Sixteen spacers hold the two 2 mm carbon laminate plates of a quadcopter's body 40 mm apart, 4,800 of them a year. An M2.5 screw enters each end, reaching up to 7 mm in, and is tightened to 0.6 N m, which pulls with roughly 1,200 N. Eight of the spacers also stand over the landing legs and take about 50 N each in a hard landing. The frame flies, so every gram counts, and it works in wet grass.

Tightening the screws loads this piece far more than landing does: 1,200 N against 50 N. At the threaded ends a 5 mm round leaves 14.7 mm² around the 2.5 mm thread, so the stress is about 82 MPa, which 6061-T6 carries easily. The wall there is 1.25 mm.

Round bar, sawn and turned to 40 mm, suits a few thousand a year and gives square ends that set the plates parallel. Both ends are tapped 9 mm deep over an 11 mm pilot. A 7 mm screw end therefore never bottoms, and 18 mm of solid metal remains in the middle. A through hole would save little weight and need a longer drill.

The edges are broken by 0.2 mm to keep burrs out of the laminate. Anodising protects against the wet, in which bare aluminium would corrode against the carbon.

The part in CadQuery (millimetres):

```python
"""Pillar."""

import cadquery as cq

THREAD = 2.5
TAP_DRILL = 2.05
EDGE_BREAK = 0.2  # on turned pieces
BODY_GAP = 40
PILLAR_D, PILLAR_TAP, PILLAR_PILOT = 5, 9, 11


def tapped(body, face, depth, pilot):
    """A blind M2.5 hole with its pilot, cut into the middle of a face."""
    return body.faces(face).workplane().cboreHole(TAP_DRILL, THREAD, depth, pilot)


pillar = (
    cq.Workplane("XY")
    .circle(PILLAR_D / 2)
    .extrude(BODY_GAP)
    .edges("%CIRCLE")
    .chamfer(EDGE_BREAK)
)
for face in ("<Z", ">Z"):
    pillar = tapped(pillar, face, PILLAR_TAP, PILLAR_PILOT)

result = pillar
```
